We need a joint for six carbon rods, 3 mm across, in the domed cage of a 0.72 kg inspection drone. Each craft has six of these joints, so 120 a year.

From the joint's centre, with r level and outward, t level and sideways, and z up, the rods run toward these points in mm: (-69.2, ±119.8, 0), (-15.6, ±70.9, -74) and (-57.0, ±46.9, 67). All rods end 6.5 mm from the centre. In assembly a jig closes the joints onto the rods along the rods' own axes.

The worst loads are 100 N pushing the joint level and inward, and the same push at the middle of a level rod, from a hand or a pipe wall. Every gram flies, and the joint is among the first things to touch concrete.

Six sockets in six directions, no two parallel, would need a mould with as many cores. Sintered PA12 gives them directly.

If the two level rods took the whole push alone, each would carry 100 / (2 x 0.5) = 100 N. With 9.5 mm of rod in the socket, the glue sees 100 / (π x 3 x 9.5) = 1.1 MPa, so 16 mm of reach from the centre is enough.

The bores are 3.4 mm, for 0.2 mm of epoxy all round, and have a small lead-in for the jig. They stop 6 mm from the centre, so the core stays solid. The sockets taper from 6 mm outside to 5 mm at the neck to save mass. Webs of 2.4 mm, cut back in an arc, tie all neighbouring sockets together against sideways bending.

They are needed when the push comes at the middle of a level rod. With the rod held fast at both joints' centres, 138 mm apart, the moment there is 100 x 138 / 8 = 1725 N mm, and 1725 - 50 x 6 = 1425 N mm where the bore stops. The socket alone, 5.84 mm across at that point, has π x 5.84³ / 32 = 19.6 mm³ and would see 73 MPa, above the 48 MPa or so that sintered PA12 bears. The webs must take the rest, and their share is not worked out: before the first batch, glue up one cage and push a level rod at its middle with 100 N.

The model, in CadQuery:

```python
"""Middle node. The origin is the joint's centre and z is up; r points 60 degrees clockwise from +x, seen from above."""

import cadquery as cq
from math import atan2, cos, degrees, radians, sin, sqrt

DOME_R, DOME_Z = 145, 48
RIM_Z, MIDDLE_Z, UPPER_Z = 17.5, 91.5, 158.5
RINGS = {"Rim": (RIM_Z, -90), "Middle": (MIDDLE_Z, -60), "Upper": (UPPER_Z, -90), "Crown": (DOME_Z + DOME_R, 0)}  # height, first node's bearing
RODS = {"Rim rod": [("Rim", 0, "Rim", 1)], "Lower rod": [("Rim", 0, "Middle", 0), ("Rim", 1, "Middle", 0)],
        "Belt rod": [("Middle", 0, "Middle", 1)], "Upper rod": [("Middle", 0, "Upper", 0), ("Middle", 0, "Upper", 1)],
        "Collar rod": [("Upper", 0, "Upper", 1)], "Crown rod": [("Upper", 0, "Crown", 0)]}  # the rods of one sixth
SOCKET_D, SOCKET_BORE, SOCKET_REACH, SOCKET_FLOOR, SOCKET_TAPER = 6, 3.4, 16, 6, 7
NODE_TIP_D, NODE_NECK_D, WEB_T = 5.4, 5, 2.4
WEB_REACH = {"Rim": 13, "Middle": 11, "Upper": 8.5, "Crown": 10}


def node_at(ring, k):
    height, first = RINGS[ring]
    radius = sqrt(DOME_R ** 2 - (height - DOME_Z) ** 2)
    return cq.Vector(radius * cos(radians(first + 60 * k)), radius * sin(radians(first + 60 * k)), height)


def rod_ends(kind):
    """The two nodes, as (ring, number), of each rod of a kind."""
    number = lambda ring, k: 0 if ring == "Crown" else k % 6
    return [((a, number(a, i + k)), (b, number(b, j + k))) for k in range(6) for a, i, b, j in RODS[kind]]


def socket_ways(ring):
    """The way out of the dome at a ring's first node, and the ways of its sockets in turn."""
    here = node_at(ring, 0)
    others = [b if a == (ring, 0) else a for kind in RODS for a, b in rod_ends(kind) if (ring, 0) in (a, b)]
    outward = cq.Plane(origin=(0, 0, 0), normal=here - cq.Vector(0, 0, DOME_Z))
    return outward, sorted(((node_at(*o) - here).normalized() for o in others), key=lambda w: atan2(w.dot(outward.yDir), w.dot(outward.xDir)))


def turned(way, outward, points):
    """A half section, drawn along a socket's way, revolved about it."""
    plane = cq.Plane(origin=(0, 0, 0), xDir=way, normal=way.cross(outward.zDir))
    return cq.Workplane(plane).polyline(points).close().revolve(360, (0, 0), (1, 0))


def star(ring):
    """Tapered sockets, one toward each neighbour, with webs between them."""
    outward, ways = socket_ways(ring)
    body = cq.Workplane(outward).sphere(NODE_TIP_D / 2)
    for way in ways:
        body = body.union(turned(way, outward, [
            (0.6, 0), (SOCKET_REACH, 0), (SOCKET_REACH, SOCKET_D / 2), (SOCKET_TAPER, SOCKET_D / 2), (0.6, NODE_NECK_D / 2)]))
    for a, b in zip(ways, ways[1:] + ways[:1]):
        turn = a.getAngle(b)
        if degrees(turn) < 90:
            root, waist = WEB_REACH[ring] + 2, WEB_REACH[ring] - 1.5
            web = (
                cq.Workplane(cq.Plane(origin=(0, 0, 0), xDir=a, normal=a.cross(b)))
                .lineTo(root, 0)
                .threePointArc((waist * cos(turn / 2), waist * sin(turn / 2)), (root * cos(turn), root * sin(turn)))
                .close()
                .extrude(WEB_T / 2, both=True)
            )
            body = body.union(web)
    return body


def bore(way, outward, floor=SOCKET_FLOOR):
    """The room for a rod and its glue, with a lead-in."""
    return turned(way, outward, [
        (floor, 0), (SOCKET_REACH, 0), (SOCKET_REACH, SOCKET_BORE / 2 + 0.3),
        (SOCKET_REACH - 0.3, SOCKET_BORE / 2), (floor, SOCKET_BORE / 2)])


ring = "Middle"

outward, ways = socket_ways(ring)
result = star(ring)
for way in ways:
    result = result.cut(bore(way, outward))
```
